The last gear in a valve actuator turns the nut of its lead screw. We need 3,000 of these gears a year.

Heights are from the underside of the gear housing. The nut offers a round seat of 19.03 mm, from a shoulder at 4.5 to its end at 11.5. It is phosphor bronze, bored to 15 mm inside the seat. Your gear has to stay on it without play and carry torque both ways.

Two steel pinions mesh with it, both with 16 teeth, module 0.8, at 35.2 mm from the nut's axis. One comes from the motor and covers the whole seat's height. The other belongs to the hand crank and reaches from 4.5 to 10.5. The crank slips at 1.2 N m on its pinion. The motor's short-time peak would bring 1.6 N m to the other.

The housing floor lies at 3 mm. Another gear turns above yours at 12.5 mm and overlaps it in plan. The nut turns at 23 rpm in a closed, greased housing, and the grease is never renewed.

The centre distance settles the teeth: 2 × 35.2 / 0.8 - 16 = 72. The wheel is 59.2 mm across its tips.

It is a plain disc 7 mm wide, the full length of the nut's seat. That gives the press fit all the length there is and leaves 1 mm to the gear above.

The motor's peak puts 1,600 / 6.4 = 250 N on a tooth, or about 105 N/mm² of bending over 7 mm. The crank gives 190 N over 6 mm, some 90 N/mm². Strength is therefore no problem, but wear could be, since the teeth meet two steel pinions on one filling of grease. I use 42CrMo4, hobbed and then nitrided, which hardens the flanks with little distortion.

The 19 mm bore is ground after hardening, because the fit has only 0.03 mm of interference. It needs no key, which would cut into the thin nut.

CAD program (CadQuery, mm):

```python
"""Output wheel. z = 0 is its lower face, 4.5 mm above the underside of the gear housing."""

import math
import cadquery as cq


def tan(degrees):
    return math.tan(math.radians(degrees))


def polar(radius, degrees):
    return radius * math.cos(math.radians(degrees)), radius * math.sin(math.radians(degrees))


MODULE = 0.8
BACKLASH = 0.1
OUTPUT = 72
OUTPUT_W = 7
WHEEL_BORE = 19


def teeth(count, module=MODULE):
    """A 20 degree involute spur gear with a tooth on +x."""
    pitch = module * count / 2
    base, root, tip = pitch * math.cos(math.radians(20)), pitch - 1.25 * module, pitch + module
    middle = (root + tip) / 2

    def half(r):
        a = math.acos(min(base / r, 1))
        return math.degrees((math.pi * module - BACKLASH) / 4 / pitch + tan(20) - math.radians(20) - math.tan(a) + a)

    gear = cq.Workplane("XY").moveTo(*polar(root, -half(root)))
    for at in (k * 360 / count for k in range(count)):
        gear = (
            gear.threePointArc(polar(middle, at - half(middle)), polar(tip, at - half(tip)))
            .lineTo(*polar(tip, at + half(tip)))
            .threePointArc(polar(middle, at + half(middle)), polar(root, at + half(root)))
            .lineTo(*polar(root, at + 360 / count - half(root)))
        )
    return gear.close()


result = (
    teeth(OUTPUT)
    .extrude(OUTPUT_W)
    .faces(">Z")
    .workplane(origin=(0, 0, 0))
    .hole(WHEEL_BORE)
)
```
